One hand latches an instrument's lid with this handle, by up to 30 N at its front edge, and lifts the lid by it too. It swings 50 degrees about a shaft whose axis, at mid-width, is the datum. Two steel latch hooks turn on that shaft, whose ends reach x ±104, and offer flat tabs 9 mm below the axis, with holes at x ±86, 64 and 76 mm ahead. Between its arms lies the lid's tongue, 97.4 mm to each side and 62 mm ahead. The seat under it is 16 mm below the axis and climbs gently from 69 mm ahead. Beyond x ±109 two rims edge it, which rise toward the rear from 39 mm ahead and are 14 mm below the axis at the shaft. A separate grip liner screws on from below at x ±55, 75 ahead and 1 above. Gloves and 70% ethanol touch it daily; 4,000 a year.

The hooks do the pulling, so the handle is a lever and a cover for them: a U in PC-ABS, injection moulded with a 3 mm top and open below.

Its front edge lies 122 mm ahead of the axis and swells into a lip for the fingers. Pressing there with 30 N, 46 mm ahead of the front screws, pulls the rear pair, 12 mm behind them, with 30 x 46 / 12 = 115 N, or about 58 N a screw. Four bosses stand on the hooks' tabs and take 2.9 mm thread-forming screws from below; two more hold the liner.

The arms run back outside the tongue and hide the hooks and shaft ends. They end in a 13 mm radius about the axis, so the gap to the lid stays the same while the handle swings. The underside keeps 0.8 mm from the seat, and the tongue gets 0.5 mm at its sides and 0.9 in front.

CAD program (build123d, mm):

```python
"""Handle. The shaft's axis runs along x at y -1, z 206; ahead is -y, and z points up."""

import math
from functools import cache
from build123d import *

WALL = 3
THIN = 2.5
GAP = 0.8
ROOT_R = 0.6
BELT = (132.5, -236, 239, 16, 1700)
BROW = (111, -227, 170, 7, 1700)
WAIST_Y, NOSE_R, TAIL_R = 30, 400, 2500
SKY = 260
CREASE = ((-240, 67), (-205, 75), (-141, 105), (-54, 142), (36, 170), (116, 192), (175, 204))
FACE, ROOF = (-260, 47), ((-86, 225), (55, 230), (260, 223))
CROWN_R = 800
FLARE_Y = 112
PILOT = 2.4
BOSS = 6.4
SEAT_Z = 190
HINGE, HINGE_R, CHEEK_R, BARREL_R, RIM_X, RIM_Y = (106.5, 212), 17.5, 13.3, 1450, 109, -40
PIVOT, PIVOT_R = (-1, 206), 13
TONGUE = (97.4, -63, 200, 7, 1700)
LIP_Y, HANDLE_TOP = -123, ((-140, 204), (-123, 212.5), (-100, 220.5), (-60, 226), (-10, 229), (30, 230))
HOOK_T = 2
HANDLE_SCREWS, TAB_Z = [(x, y) for x in (-86, 86) for y in (-65, -77)], 195
LINER_SCREWS, LINER_Z = [(-55, -76), (55, -76)], 207


def tan(degrees):
    return math.tan(math.radians(degrees))


def height(line, y):
    """The height of a smooth side line at y."""
    return Edge.make_spline([Vector(*p) for p in line], parameters=[p[0] for p in line]).geom_adaptor().Value(y).Y()


def drafted(face, z0, z1, angle=1, true_at=None):
    """A prism from z0 to z1 that narrows toward z1; it has the face's size at z0, or at true_at."""
    way = math.copysign(1, z1 - z0)
    prism = Solid.extrude(face.moved(Pos(0, 0, z0)), (0, 0, z1 - z0))
    sides = [f for f in prism.faces() if abs(f.normal_at().Z) < 0.1]
    return prism.draft(sides, Plane((0, 0, z0 if true_at is None else true_at), z_dir=(0, 0, way)), angle)


def peg(at, d, z0, z1, angle=0.6):
    """A boss or a core pin, d across at its free end z0, that widens toward z1."""
    return Solid.make_cone(d / 2, d / 2 + abs(z1 - z0) * tan(angle), abs(z1 - z0), Plane((*at[:2], z0), z_dir=(0, 0, z1 - z0)))


def pilot(at, mouth, end):
    """A cored hole for a thread-forming screw."""
    return peg(at, PILOT + 0.05 - 2 * abs(end - mouth) * tan(0.55), end, mouth, 0.55)


def corners(shape, way=1):
    """The sharp inside corners of a shape, or with way -1 its sharp outside edges."""
    normals = {}
    for face in shape.faces():
        for edge in face.edges():
            normals.setdefault(edge, []).append(face.normal_at(edge @ 0.5))
    return ShapeList(edge for edge, n in normals.items() if way * n[-1].cross(n[0]).dot(edge % 0.5) > 0.7)


def across(face, x0=-170, x1=170):
    """A side outline (y, z), drawn from x0 to x1."""
    return Solid.extrude(Plane.YZ.offset(x0) * face, (x1 - x0, 0, 0))


def outline(*points):
    return Face(Wire.make_polygon(points))


def plan(half, nose, tail, corner, side, inset=0):
    """A barrel-shaped outline, seen from above."""
    with BuildSketch() as barrel:
        with Locations((0, nose + NOSE_R)):
            Circle(NOSE_R - inset)
            Rectangle(2 * NOSE_R, NOSE_R, align=(Align.CENTER, Align.MIN))
        for place, radius in ((Location((half - side, WAIST_Y), 90), side), (Location((side - half, WAIST_Y), 90), side), (Pos(0, tail - TAIL_R), TAIL_R)):
            with Locations(place):
                Circle(radius - inset, mode=Mode.INTERSECT)
        fillet(barrel.vertices(), max(corner - inset, 2))
    return barrel.face()


def ring(face, lift):
    """Points along each edge of a plan, anticlockwise from the nose, each moved by lift."""
    rows = [e.positions([k / n for k in range(n + 1)]) for e in face.edges() for n in [32 if e.length > 280 else 6]]
    rows = [row if row[0].cross(row[-1]).Z > 0 else row[::-1] for row in rows]
    rows.sort(key=lambda row: (math.degrees(math.atan2(row[len(row) // 2].X, -row[len(row) // 2].Y)) + 5) % 360)
    return [[Vector(lift(p)) for p in row] for row in rows]


def level(rows, z):
    return [[Vector(p.X, p.Y, z) for p in row] for row in rows]


def between(low, high, t):
    return [[p + (q - p) * t for p, q in zip(a, b)] for a, b in zip(low, high)]


def skin(*rings):
    """A solid ruled from ring to ring."""
    return Solid.make_loft([Wire([Edge.make_spline(row, parameters=list(range(len(row)))) for row in rows]) for rows in rings], ruled=True)


def top_z(x, y):
    """The height of the sloping face or the roof."""
    drop, slope = x * x / (2 * CROWN_R), (ROOF[0][1] - FACE[1]) / (ROOF[0][0] - FACE[0])
    face, roof = FACE[1] + slope * (y - FACE[0]) - drop * math.hypot(1, slope), height(ROOF, y) - drop
    return -8 * math.log(math.exp(-face / 8) + math.exp(-roof / 8))


@cache
def flanks(inset):
    """The air over the bevel from the belt's crease to the top edge; the bevel flares out behind the lid."""
    low = ring(plan(BELT[0] - 3, BELT[1] + 1, BROW[2], *BELT[3:], 1.15 * inset), lambda p: (p.X, p.Y, height(CREASE, p.Y)))
    high = ring(plan(*BROW, 1.15 * inset), lambda p: (p.X, p.Y, top_z(p.X, p.Y)))
    low, high = ([[p + (math.copysign(max(p.Y - FLARE_Y - inset, 0) ** 3 / 1500, p.X), 0, 0) for p in row] for row in between(low, high, t)] for t in (-0.3, 1.3))
    return Solid.make_box(600, 420, SKY - 10, Plane((-300, -266, 5))) - skin(level(low, 0), low, high, level(high, SKY))


def over_rims(inset):
    """The room over the two rims that rise toward the hinge, grown by inset."""
    z, y, cheek, lean = SEAT_Z - inset, HINGE[0], CHEEK_R + GAP + inset, (SKY - HINGE[1]) * tan(2)
    with BuildSketch() as side:
        with BuildLine():
            rise = TangentArc((-70, z), (-150, z + 11), tangent=(-1, 0))
            tail = CenterArc(HINGE, cheek, -87, 85)
            Polyline(rise @ 0, (RIM_Y, z), tail @ 0)
            Polyline(rise @ 1, (-150, SKY), (y + cheek + lean, SKY), tail @ 1)
        make_face()
    return across(side.face())


def lid_seat(inset, floor):
    with BuildSketch() as seat:
        with Locations((0, HINGE[0] + HINGE_R + GAP - BARREL_R)):
            Circle(BARREL_R + inset)
        with Locations((0, -55)):
            Rectangle(2 * (RIM_X + inset), 300, align=(Align.CENTER, Align.MIN), mode=Mode.INTERSECT)
    return drafted(seat.face(), SKY, floor, 3, HINGE[1])


@cache
def over_seat(inset):
    """The room that lid and handle take, grown by inset: a flat seat between the rims."""
    return over_rims(inset) + lid_seat(inset, SEAT_Z - inset)


def handle_end():
    """All that lies ahead of the handle's round rear ends."""
    with BuildSketch() as side:
        with BuildLine():
            end = CenterArc(PIVOT, PIVOT_R, -90, 145)
            Polyline(end @ 1, end @ 1 + end % 1 * 40, (-160, SKY), (-160, 170), end @ 0)
        make_face()
    return side.face()


@cache
def handle_top(drop):
    """All that lies under the handle's top, which swells forward into a lip."""
    def section(x):
        line = [(y, z + (top_z(107, y) - z) * (x / 107) ** 2 - drop * (1 if y > -110 else 0.75)) for y in range(-140, 31, 10) for z in [height(HANDLE_TOP, y)]]
        points = [Vector(x, *p) for p in line]
        return Wire([Edge.make_spline(points, parameters=[p.Y for p in points]), *Wire.make_polygon([points[-1], (x, 30, 120), (x, -140, 120), points[0]], close=False).edges()])
    return Solid.make_loft([section(x) for x in (-128, 0, 128)])


def lip_plan(inset):
    return plan(140, LIP_Y, 60, 5, BELT[4], inset)


def handle_hollow(more=0):
    y, z = PIVOT[0], PIVOT[1] + PIVOT_R - THIN + more
    return (handle_top(WALL - more) - flanks(THIN - more)) & across(outline((-170, 170), (25, 170), (20, z), (y, z), (y - 18, 232), (-170, 232)))


bosses = [(at, TAB_Z + HOOK_T) for at in HANDLE_SCREWS] + [(at, LINER_Z) for at in LINER_SCREWS]
with BuildPart() as hollow:
    add(handle_hollow())
    fillet(corners(hollow.part, -1).filter_by_position(Axis.Y, LIP_Y, PIVOT[0] + PIVOT_R).filter_by_position(Axis.Z, SEAT_Z, SKY), WALL / 2)
with BuildPart() as handle:
    add(handle_top(0) - flanks(0))
    add(over_seat(-GAP), mode=Mode.INTERSECT)
    add(across(handle_end()), mode=Mode.INTERSECT)
    add(Solid.extrude(lip_plan(0), (0, 0, SKY)), mode=Mode.INTERSECT)
    add(hollow.part, mode=Mode.SUBTRACT)
    add(Solid.extrude(plan(TONGUE[0] + 0.5, TONGUE[1] - 0.9, *TONGUE[2:]), (0, 0, SKY)), mode=Mode.SUBTRACT)
    add(Part([peg(at, BOSS, z, 235) for at, z in bosses]) & handle_top(WALL / 2))
    fillet([e for e in corners(handle.part) if e.is_closed], ROOT_R)
    add([pilot(at, z, top_z(*at) - 3) for at, z in bosses], mode=Mode.SUBTRACT)

result = handle.part
```
